A plastic cap closes the top of a lamp tower. It comes off at every lamp change, and no screw may show on it. Four of these parts sit inside the cap and fix it to the plate below. Sizes are inward from the cap's inner wall, at the plate's top face.

- Cap: ABS, 3 mm, about 0.4 kg. Its wall is round, with an inner radius of 153.6 mm at the plate's top face, and leans inward by 3 degrees going up.
- Plate: aluminium, 6 mm, its edge about 2.5 mm in from the wall. A 5.5 mm hole lies 19.2 mm in, for an M4 screw from below.
- Between the lamps' fittings the plate has a free strip 40 mm wide.
- Load: a hand pushes the cap sideways with 100 N. One part may have to take it alone.
- Nobody can hold a nut inside the closed cap.
- 1,600 a year.

With no screw allowed through the cap, the tab is glued to its inner wall and screwed from under the plate. It is an angle of 3 mm DC01, 16 mm wide, laser-cut and bent. The bend follows the wall's 3 degrees, so the glue film is even from the bottom of the upright to its top. Across the tab it is not: the tab is flat and the wall round, so the film thins from 0.2 mm in the middle to nothing at the side edges. Glued 0.1 mm further in, which the screw's play in its 5.5 mm hole allows, the tab keeps about 0.1 mm of glue at the edges.

The upright is 20 mm high. If one tab takes the whole 100 N at its top edge, the bend sees 1.85 N m on 24 mm3, or 77 MPa. When the push is inward, the same moment reaches the foot's hole, which leaves 10.6 mm of width: 15.9 mm3, or 116 MPa. DC01 stands about 140 MPa before it yields.

The foot reaches 27 mm in, 8 mm past the screw. Its hole is 5.4 mm and takes a pressed-in M4 nut, so the screw finds a fixed steel thread at each lamp change. At 16 mm the tab leaves 12 mm free on each side in the strip between the lamps' fittings. It is tumbled and zinc plated.

CAD program (CadQuery, mm):

```python
"""Cap tab. The origin is at the plate's top face, in line with the upright's outer face, 0.2 mm in from the cap's wall; inward is -X."""

import math
import cadquery as cq

CLINCH = {4: 5.4, 5: 6.4, 6: 8.7}  # holes for self-clinching nuts
SHEET = 3
TAB_W = 16
TAB_TOE = 8
TAB_H = 20
TAB_HOLE = 19
CAP_DRAFT = 3


def tan(degrees):
    return math.tan(math.radians(degrees))


def cos(degrees):
    return math.cos(math.radians(degrees))


def sin(degrees):
    return math.sin(math.radians(degrees))


lean = CAP_DRAFT
hole = CLINCH[4]
reach = TAB_HOLE

back = SHEET / 2 / cos(lean)
top = -back - TAB_H * tan(lean)  # the middle of the upright's top edge
across, rise = SHEET / 2 * cos(lean), SHEET / 2 * sin(lean)
inside = -2 * back - SHEET * tan(lean)

tab = (
    cq.Workplane("XZ")
    .polyline([
        (-reach - TAB_TOE, 0),
        (0, 0),
        (top + across, TAB_H + rise),
        (top - across, TAB_H - rise),
        (inside, SHEET),
        (-reach - TAB_TOE, SHEET),
    ])
    .close()
    .extrude(TAB_W / 2, both=True)
)

# the bend, with an inside radius of one thickness
tab = tab.edges(cq.selectors.NearestToPointSelector((0, 0, 0))).fillet(2 * SHEET)
tab = tab.edges(cq.selectors.NearestToPointSelector((inside, 0, SHEET))).fillet(SHEET)

tab = tab.faces("<Z").workplane(origin=(-reach, 0, 0)).hole(hole)

result = tab
```
